- Closes the outer end of a float in a pool robot's handle, and shows as part of the handle
- Datum: the float shell's rim is height 0; u runs along the arm, v across, mm
- Rim outline, half: (-1, 12.5), (54, 67.5), (73.5, 49), (72, 40), (86, 20), (74, 0), corners rounded; shell wall 2
- Foam inside stops at -3.2
- An arm cover goes on last. Its collar comes down to 2.7, round an opening with half outline (4, 11), (51, 60), (70, 42.5), open toward the free end; its sides widen outward by 0.6 degrees
- The cover's outer face is about 14 above the rim at u 0 and rises outward by 3 degrees
- Under water the free end points up; trapped air would upset the trim
- Sun, chlorinated water, knocks against pool walls
- 40,000 a year

The arm cover goes on last, so it can hold the cap and I need no screws. A flange 2.5 mm thick follows the shell's rim. The collar ends 0.2 mm above it and keeps it shut in.

Inside the flange the cap rises through the opening, 0.3 mm clear all round at its foot. The draft on both parts widens this gap to about 0.6 mm at the cover's face. Its face follows the 3 degree slope and stands slightly proud of the cover, so small errors in height do not show as a dent.

It is exposed, so I choose ASA, moulded with its parting line on the rim. The raised part is hollow, with 2 mm sides and a 2.2 mm face, which avoids sinks on the visible side.

A spigot 3 mm deep centres the cap in the shell and stops just short of the foam. It is left out toward the free end. There, two notches 4 mm wide and 1.2 mm deep cut the rim at the crests, the highest points under water, and let the air escape.

CAD program (FreeCAD, mm):

```python
"""Float cap. x is u and y is v; z counts from the robot's middle plane, so the float shell's rim lies at z = 220."""

import FreeCAD as App
import Part
from FreeCAD import Vector
from math import radians, sin, tan

WALL = 2.5
DEEP_DRAFT = 0.6
PLAY = 0.3  # running and sliding fits, wide enough to shed sand
ARM_Y = 213
ARM_FLARE = 3
COVER_T = 9.5
FLOAT_X = 218
FLOAT_Y = (79, 220)
CAP_SPIGOT = 3


def outline(corners, z):
    """The closed wire at height z through corners (x, y, radius)."""
    points, turns = [Vector(x, y, z) for x, y, r in corners], []
    for k, p in enumerate(points):
        a, b = (points[k - 1] - p).normalize(), (points[(k + 1) % len(points)] - p).normalize()
        half, r = a.getAngle(b) / 2, corners[k][2]
        if r:
            middle = p + (a + b).normalize() * (r / sin(half) - r)
            turns.append((p + a * (r / tan(half)), middle, p + b * (r / tan(half))))
        else:
            turns.append((p,))
    edges = []
    for turn, following in zip(turns, turns[1:] + turns[:1]):
        if len(turn) == 3:
            edges.append(Part.Arc(*turn).toShape())
        edges.append(Part.LineSegment(turn[-1], following[0]).toShape())
    return Part.Wire(edges)


def winding(corners):
    return 1 if sum(a[0] * b[1] - a[1] * b[0] for a, b in zip(corners, corners[1:] + corners[:1])) > 0 else -1


def inset(corners, by):
    """The outline with every side moved inward."""
    hand, points, out = winding(corners), [Vector(x, y, 0) for x, y, r in corners], []
    for k, p in enumerate(points):
        a, b = (p - points[k - 1]).normalize(), (points[(k + 1) % len(points)] - p).normalize()
        moved = p + Vector(-a.y - b.y, a.x + b.x, 0) * (hand * by / (1 + a.dot(b)))
        convex = a.cross(b).z * hand > 0
        r = corners[k][2]
        if r:
            r = max(r - by, 0.5) if convex else r + by
        out.append((moved.x, moved.y, r))
    return out


def about_x(half):
    return half + [(x, -y, r) for x, y, r in half[::-1] if y]


def rect(x0, x1, y0, y1, r=0):
    return [(x0, y0, r), (x1, y0, r), (x1, y1, r), (x0, y1, r)]


def lean(length, draft=DEEP_DRAFT):
    return length * tan(radians(draft))


def prism(corners, start, end, draft=0):
    """The outline at start, extruded to end along z; the draft narrows it toward end."""
    if draft:
        narrowed = inset(corners, lean(abs(end - start), draft))
        return Part.makeLoft([outline(corners, start), outline(narrowed, end)], True, True)
    return Part.Face(outline(corners, start)).extrude(Vector(0, 0, end - start))


CAP_OPENING = about_x([(4, 11, 8), (51, 60, 19), (70, 42.5, 0), (95, 46, 0)])


def float_outline(y):
    """The section of the float at height y (along z): it narrows toward the robot's middle plane."""
    part = (FLOAT_Y[1] - y) / (FLOAT_Y[1] - FLOAT_Y[0])
    apex = -1 + 9 * part
    return inset(about_x([(apex, apex + 13.5, 10), (54, 67.5, 22.5), (73.5, 49.3, 3), (72, 40, 5), (86, 20, 9), (74, 0, 6)]), 1.4 * part + 0.1)


def cap_vents():
    """Notches in the rim of the cap, which let the air out of its two crests"""
    return [prism(rect(84 - 6, 84 + 6, s * 20 - 2, s * 20 + 2), FLOAT_Y[1] - 0.1, FLOAT_Y[1] + 1.2, draft=5) for s in (1, -1)]


def face(wall):
    """The space above the cap's sloping top, lowered by wall"""
    height = ARM_Y + lean(FLOAT_X, ARM_FLARE) + COVER_T + 0.8 - wall
    slope = App.Placement(Vector(0, 0, height), App.Rotation(Vector(0, 1, 0), -ARM_FLARE))
    return Part.makeBox(200, 200, 40, Vector(-50, -100, 0)).transformed(slope.toMatrix())


def step(wall, z):
    """The space above z around the cap's opening"""
    opening = inset(CAP_OPENING, wall + PLAY)
    for k in (2, 5):  # sharp inner corners, which the draft widens into slender cones
        opening[k] = (opening[k][0], opening[k][1], 0.001)
    around = Part.makeBox(240, 240, 240 - z, Vector(-120, -120, z))
    return around.cut(prism(opening, z - 1, 241, draft=DEEP_DRAFT))


start, side = FLOAT_Y[1], float_outline(FLOAT_Y[1])
cap = prism(side, start, 240, draft=DEEP_DRAFT)
cap = cap.cut(step(0, start + WALL)).cut(face(0))
cavity = prism(inset(side, 2), start - 1, 240, draft=DEEP_DRAFT)
cap = cap.cut(cavity.cut(step(2, start - 2)).cut(face(2.2)))

# Spigot that enters the shell
spigot = prism(inset(side, 2.15), start, start - CAP_SPIGOT, draft=3)
spigot = spigot.cut(prism(inset(side, 3.7), start, start - CAP_SPIGOT))
spigot = spigot.common(Part.makeBox(74, 140, CAP_SPIGOT, Vector(-10, -70, start - CAP_SPIGOT)))
cap = cap.fuse(spigot).removeSplitter()

for vent in cap_vents():
    cap = cap.cut(vent)

result = cap.removeSplitter()
Part.show(result)
```
